Our baby-sized crawling robot needs a simple hand: a stub that hinges at the wrist and may touch the floor. It has no fingers and grips nothing.

Origin at the wrist's axis, forearm upward. The forearm ends in a fork 18 mm wide inside, with its floor 9.5 mm above the axis. A 6 mm pin passes through two flanged bushes pressed into the hand, 8 mm in outer diameter and 6 mm long, with flanges 0.9 mm thick. Disc springs squeeze the flanges so that the wrist holds 0.3 N m. Allow 0.2 mm of side play.

The wrist swings 45° either way and must then stop firmly. Up to 35 N may press on the tip. The tip should lie 12 to 18 mm below the axis and must not scratch a mat. Four hands a year.

With the tip 15 mm below the axis, 35 N can turn the wrist with 0.5 N m. That is more than the 0.3 N m of friction, so a loaded hand will reach its stop, and the stop must be part of the hand. Two ears beside the round nose meet the fork's floor at 45°. They bear up to 4 mm from the centre, with 0.5 / 0.004 = 130 N, which is little for aluminium.

The nose has a 9.2 mm radius and clears the floor by 0.3 mm. The hand is 16 mm wide: the fork's gap less two flanges and the play. One 8 mm bore, reamed right through, keeps both bushes in line.

Below, the outline closes in an arc of 8 mm radius, which the sides join without a corner, so that the tip rolls on a mat. It is all one profile, milled from both sides in 6061. The tip also has an M3 thread.

Square side edges on the arc would dig into a mat when the forearm leans sideways, so they are rounded to 1 mm with a corner-rounding cutter. The round runs on up the sides to the ears, and leaves each ear 14 of its 16 mm to bear with. A plain thread's mouth would be sharp at the very lowest point, so it is countersunk to 4 mm, and its rim is then smoothed by hand with fine abrasive paper.

The part in FreeCAD (millimetres):

```python
"""Hand."""

import math
import FreeCAD as App
import Part
from FreeCAD import Vector

WRIST_RANGE = 45
CORE = {3: 2.5, 4: 3.3, 6: 5}
BUSH_D = 8
LEAD_IN = 0.3
END_FORK_FLOOR = 9.5
LUG_W = 16
EAR = 4
HAND_L, HAND_R, HAND_ROUND, HAND_SINK = 15, 8, 1, 4  # the tip's depth and arc, the round of its edges, and the mouth of its thread
Y = Vector(0, 1, 0)
Z = Vector(0, 0, 1)


def sin(degrees):
    return math.sin(math.radians(degrees))


def cos(degrees):
    return math.cos(math.radians(degrees))


def polar(r, degrees):
    return (r * cos(degrees), r * sin(degrees))


def hole(at, along, d, depth, **more):
    """A drilled hole, depth deep at its full diameter; more: tap, tap_depth, ream, countersink."""
    return dict(at=Vector(*at), along=along, d=d, depth=depth, **more)


def tapped(at, along, size, thread):
    return hole(at, along, CORE[size], thread + size * 0.6, tap=size, tap_depth=thread)


def reamed(at, along, d, depth):
    return hole(at, along, round(d - 0.2, 1), depth + 1, ream=d, countersink=d + 2 * LEAD_IN)


def drill(part, holes):
    """Cuts the holes from the part."""
    for h in holes:
        r, depth = h.get("ream", h["d"]) / 2, h["depth"]
        mouth = h.get("tap", 2 * r) / 2
        sink = h.get("countersink", 2 * mouth) / 2
        line = [(0, -0.01), (sink, -0.01)] + [(sink, 0), (mouth, sink - mouth)] * (sink > mouth)
        line += [(mouth, h["tap_depth"]), (r, h["tap_depth"])] if "tap" in h else []
        line += [(r, depth), (0, depth + 0.6 * r)]
        profile = Part.Face(Part.makePolygon([Vector(a, 0, b) for a, b in line + line[:1]]))
        tool = profile.revolve(Vector(0, 0, 0), Z, 360)
        tool.Placement = App.Placement(h["at"], App.Rotation(Z, h["along"]))
        part = part.cut(tool)
    return part


def outline(*steps):
    """A closed face in x and z through points; a pair of points is an arc through the first to the second."""
    point = lambda p: Vector(p[0], 0, p[1])
    edges = []
    here = steps[0]
    for step in (*steps[1:], steps[0]):
        if isinstance(step[0], tuple):
            edges.append(Part.Arc(point(here), point(step[0]), point(step[1])).toShape())
            here = step[1]
        elif math.dist(here, step) > 1e-6:
            edges.append(Part.LineSegment(point(here), point(step)).toShape())
            here = step
    return Part.Face(Part.Wire(edges))


def sideways(face, width):
    """Extrudes an outline drawn in x and z evenly to both sides of y = 0."""
    return face.translated(Y * (-width / 2)).extrude(Y * width)


def pivot_hole(d, width):
    return reamed((0, width / 2, 0), Vector(0, -1, 0), d, width)


def eared(floor, forward, back, reach=EAR):
    """A lug's round nose between two ears, which meet the fork's floor at the ends of the range."""
    r = floor - 0.3
    ear = lambda a, k: (k * (floor * sin(a) + reach * cos(a)), floor * cos(a) - reach * sin(a))
    return [ear(forward, 1), polar(r, 90 - forward), (polar(r, 90 + (back - forward) / 2), polar(r, 90 + back)), ear(back, -1)]


LUG_HOLES = [pivot_hole(BUSH_D, LUG_W)]
# Drawn from 0.1 below the round tip, so that the countersink has its full width at the surface; its rim is smoothed by hand
HAND_HOLE = {**tapped((0, 0, -HAND_L - 0.1), Z, 3, 6.1), "countersink": HAND_SINK + 0.2}


def hand_outline():
    """The sides run from the ears to the tip's arc, and are tangent to it."""
    nose = eared(END_FORK_FLOOR, WRIST_RANGE, WRIST_RANGE)
    x, z = nose[0][0], nose[0][1] + HAND_L - HAND_R  # from the arc's centre to an ear
    side, low = polar(HAND_R, math.degrees(math.atan2(z, x) - math.acos(HAND_R / math.hypot(x, z))))
    low += HAND_R - HAND_L
    return outline(*nose, (-side, low), ((0, -HAND_L), (side, low)))


hand = sideways(hand_outline(), LUG_W)
tip_edges = [e for e in hand.Edges if isinstance(e.Curve, Part.Circle) and e.CenterOfMass.z < 0]
hand = hand.makeFillet(HAND_ROUND, tip_edges)  # runs on up the sides to the ears
hand = drill(hand, [*LUG_HOLES, HAND_HOLE])

result = hand
Part.show(result)
```
